This bracket hangs the right middle leg's lift servo under a walking robot's deck. Datum: the servo's axis at mid-depth; x rearward, y outward, z up (mm).
- Deck: level face at z 24. M3 screws come down at (−13.7, −25.5), (4.3, −25.5) and (−4.7, −15.5). Holes for 4 mm pegs, 3.5 deep, at (−16.7, −17) and (7.3, −17).
- Servo: axis fore and aft, rising 11° to the rear. The output end points outward and 40° up.
- The case is 40.2 wide, with flange faces 17 before and behind mid-depth. On its upper side each flange has M2.5 lugs 17.3 from the case's centre line: 4 ahead of the axis, 18 and 40 toward the tail.
- The space for the left leg's bracket begins at the middle plane, y −51.
- A keel under the deck reaches down to z 13, from y −36 inward.
- The case's upper side also has a cable socket, 24 to 34 from the axis toward the tail; its plug and lead need room.
- Servo torque: 6 N m at stall.
- One per robot, two a year.

Two tilts, 11° and 40°, lie between deck and servo. A printed PA12 wedge takes up both without angled set-ups in a mill. The face to the deck prints level, with two pegs and three seats for brass inserts.

The case lies against the wedge, between two cheeks that run on to the third lug. The rear cheek is fixed at 17 mm from mid-depth and locates the servo. The front one starts at 17.4 mm, and a slit 12 mm deep beside it lets the screws draw it shut, so a case that varies a little is still gripped.

All six lugs are used. At stall, the four outer screws, 22 mm from the middle pair, take 6 N m / (4 × 22 mm) = 68 N each, about 10 MPa on the thinner 2.6 mm cheek. Their holes are drilled to 2.6 mm after printing, for a close fit. The bracket ends 4.4 mm short of the middle plane.

The part in build123d (millimetres):

```python
"""Right middle mount."""

import math
from types import SimpleNamespace
from build123d import *

ROOT = {"front": (-101, 77.5, 222), "middle": (-2, 51.05, 153), "hind": (69, 46.5, 146)}
FRONT_TILT = 2  # the ThC1 axes rise outward
ROOT_ROLL = {"middle": 11, "hind": 38}  # the CTr axes rise to the rear
ROOT_SLOPE = 40  # the middle and hind CTr servos point up and outward
SMALL = SimpleNamespace(
    name="MX-28", width=35.6, length=50.6, depth=35.5, head=12, corner=4.5, flange=15, body=12, row=15, lugs=(5, -12, -29), tail_row=8.5,
    horn=22, face=21, disc=3, circle=16, thread=2, pitch=0.4, hub=8, bearing=(6, 10, 3), socket=-23, rated=0.5, stall=2.5, rpm=55)
LARGE = SimpleNamespace(
    name="MX-64", width=40.2, length=61.1, depth=41, head=13, corner=5.5, flange=17, body=14.3, row=17.3, lugs=(4, -18, -40), tail_row=11,
    horn=28, face=23.5, disc=3.7, circle=22, thread=2.5, pitch=0.45, hub=10, bearing=(8, 12, 3.5), socket=-29, rated=1.2, stall=6.0, rpm=63)
for size in (SMALL, LARGE):
    size.tail = size.length - size.head
    size.tail_lug = -size.tail + size.width / 2 - size.row
    size.body_end = -size.tail + size.width / 2 - size.body
LUG_PLATE = 2.2
PLAY, LEAD_IN = 0.3, 0.5
FIT = 0.2  # the front cheek has twice this as play; the screws draw it shut, with 1 to 2% of strain
CHEEK, LUG_MARGIN = 3, 4  # a cheek lies on a servo flange and runs past its last screw
SLIT = 0.8
NUT_ROOM = 6.4  # in the wedge's face, for the corners of the lug nuts
FITTED_LUG = 2.6
PEG, PEG_HEIGHT = 4, 3  # two locate the mount on the deck
DECK_TOP = 183
DECK = 6
MOUNT_SCREWS = [(-9, -25.5), (9, -25.5), (0, -15.5)]  # from the middle of a mount's top, and outward from its CTr axis
MOUNT_PEGS = [(-12, -17), (12, -17)]
MOUNT_RELIEF = 12  # the servo lies on the fixed rear cheek; the front one has all the play, and a slit so deep to spring on
MOUNT_GUSSET, MOUNT_GAP = 16, 1.6  # the cheeks run on to the third lug: their height over the CTr axis, and the least gap between left and right


def rod(diameter, start, end):
    start, end = Vector(start), Vector(end)
    return Solid.make_cylinder(diameter / 2, (end - start).length, Plane(start, z_dir=end - start))


def bore(diameter, depth, plane, lead_in=LEAD_IN):
    """A hole below a plane, with a chamfered mouth."""
    mouth = Solid.make_cone(diameter / 2, diameter / 2 + lead_in, lead_in, plane.offset(-lead_in))
    return Solid.make_cylinder(diameter / 2, depth, plane.offset(-depth)).fuse(mouth)


def outline(points, plane=Plane.XY, rounds=None):
    """A polygon on a plane; rounds gives a radius for some of its corners, by their number."""
    face = Face(Wire.make_polygon([(*p, 0) for p in points]))
    for k, radius in (rounds or {}).items():
        face = face.fillet_2d(radius, [face.vertices().sort_by_distance((*points[k], 0))[0]])
    return plane.from_local_coords(face)


def prism(points, plane, start, end, rounds=None):
    return Solid.extrude(outline(points, plane.offset(start), rounds), plane.z_dir * (end - start))


def facing(origin, z_dir, x_dir=None):
    return Plane(origin=origin, z_dir=z_dir, x_dir=x_dir)


def nut_rooms(s, lugs):
    return [rod(NUT_ROOM, (s.row, y, LUG_PLATE - PLAY - s.flange), (s.row, y, s.flange - LUG_PLATE + PLAY)) for y in lugs]


def drilled_pair(diameter, wall, outer, plane, spots):
    """Holes through two cheeks, each from its outer face: diameter, start and end."""
    return [(diameter, plane.from_local_coords((*at, way * outer)), plane.from_local_coords((*at, way * (outer - wall)))) for way in (-1, 1) for at in spots]


def peg(plane):
    """A locating peg on a face, with a chamfered tip."""
    section = [(0, 0), (PEG / 2, 0), (PEG / 2, PEG_HEIGHT - LEAD_IN), (PEG / 2 - LEAD_IN, PEG_HEIGHT), (0, PEG_HEIGHT)]
    return plane.location * Solid.revolve(outline(section, Plane.XZ), 360, Axis.Z)


def on_side(x_dir, z_dir):
    return Plane(origin=(0, 0, 0), x_dir=x_dir, z_dir=z_dir).location


ROOT_SERVO = Rot(0, -ROOT_SLOPE, 0) * on_side((0, 0, 1), (0, 1, 0))  # a middle or hind CTr servo; its +X side faces the mount


def root_frame(kind, side):
    """X outward, Z up, Y to the rear on the left and to the front on the right."""
    x, y, z = ROOT[kind]
    if kind == "front":
        return Pos(x, -side * y, z) * Rot(0, 0, -90 * side) * Rot(0, -FRONT_TILT, 0)
    return Pos(x, -side * y, z) * Rot(0, -ROOT_ROLL[kind], 0) * Rot(0, 0, -90 * side)


def on_mount(kind, side, spots):
    """x and y of screws or pegs, where a leg mount meets the deck."""
    x, y, z = ROOT[kind]
    middle = x - (DECK_TOP - DECK - z) * math.tan(math.radians(ROOT_ROLL[kind]))
    return [(middle + along, -side * (y + out)) for along, out in spots]


UP = (0, 0, 1)


def mount_frame(kind):
    """The left leg's frame, seen from its mount."""
    x, y, z = ROOT[kind]
    return Pos(-x, y, -z) * root_frame(kind, 1)


def mount_holes(kind, side):
    left = drilled_pair(FITTED_LUG, CHEEK, LARGE.flange + CHEEK, Plane(mount_frame(kind) * ROOT_SERVO), [(LARGE.row, y) for y in LARGE.lugs])
    return [(diameter, *[Vector(p.X, side * p.Y, p.Z) for p in ends]) for diameter, *ends in left]


kind = "middle"
side = -1

def on_servo(across, along):
    p = (ROOT_SERVO * Pos(across, along, 0)).position
    return p.X, p.Z

x, y, z = ROOT[kind]
leg, top = mount_frame(kind), DECK_TOP - DECK - z
edge, seat, sprung, outer = LARGE.body + PLAY, LARGE.width / 2, LARGE.flange + 2 * FIT, LARGE.flange + CHEEK
head, waist, tail = LARGE.lugs[0] + LUG_MARGIN, LARGE.lugs[1] - LUG_MARGIN, LARGE.lugs[2] - LUG_MARGIN
a, b = on_servo(seat, head), on_servo(seat, waist)
cheek = [a, on_servo(edge, head), on_servo(edge, tail), on_servo(seat, tail), (b[0], MOUNT_GUSSET)]
with BuildPart() as mount:
    add(leg * prism([a, b, (b[0], 3 * top), (a[0], 3 * top)], Plane.XZ, -outer, outer))
    for way, inner in ((-1, sprung), (1, LARGE.flange)):
        add(leg * prism(cheek, Plane.XZ, -way * inner, -way * outer))
        lead_in = [(edge - LEAD_IN, way * (inner + 2 * LEAD_IN)), (edge + LEAD_IN, way * inner), (edge - LEAD_IN, way * inner)]
        add(leg * ROOT_SERVO * prism(lead_in, Plane.XZ, -LARGE.head, LARGE.tail), mode=Mode.SUBTRACT)
    slit = [(edge, -sprung), (seat + MOUNT_RELIEF, -sprung), (seat + MOUNT_RELIEF, SLIT - sprung), (edge, SLIT - sprung)]
    add(leg * ROOT_SERVO * prism(slit, Plane.XZ, -LARGE.length, LARGE.tail, rounds={1: 0.5}), mode=Mode.SUBTRACT)
    split(bisect_by=Plane.XY.offset(top), keep=Keep.BOTTOM)
    split(bisect_by=facing((0, y - MOUNT_GAP / 2, 0), (0, 1, 0)), keep=Keep.BOTTOM)
    add([leg * ROOT_SERVO * room for room in nut_rooms(LARGE, LARGE.lugs[:2])], mode=Mode.SUBTRACT)
    add([rod(*hole) for hole in mount_holes(kind, 1)], mode=Mode.SUBTRACT)
    add([bore(4, 7.5, facing((u - x, v + y, top), UP), 0.3) for u, v in on_mount(kind, 1, MOUNT_SCREWS)], mode=Mode.SUBTRACT)
    add([peg(facing((u - x, v + y, top), UP)) for u, v in on_mount(kind, 1, MOUNT_PEGS)])
    if side < 0:
        mirror(about=Plane.XZ, mode=Mode.REPLACE)

result = mount.part
```
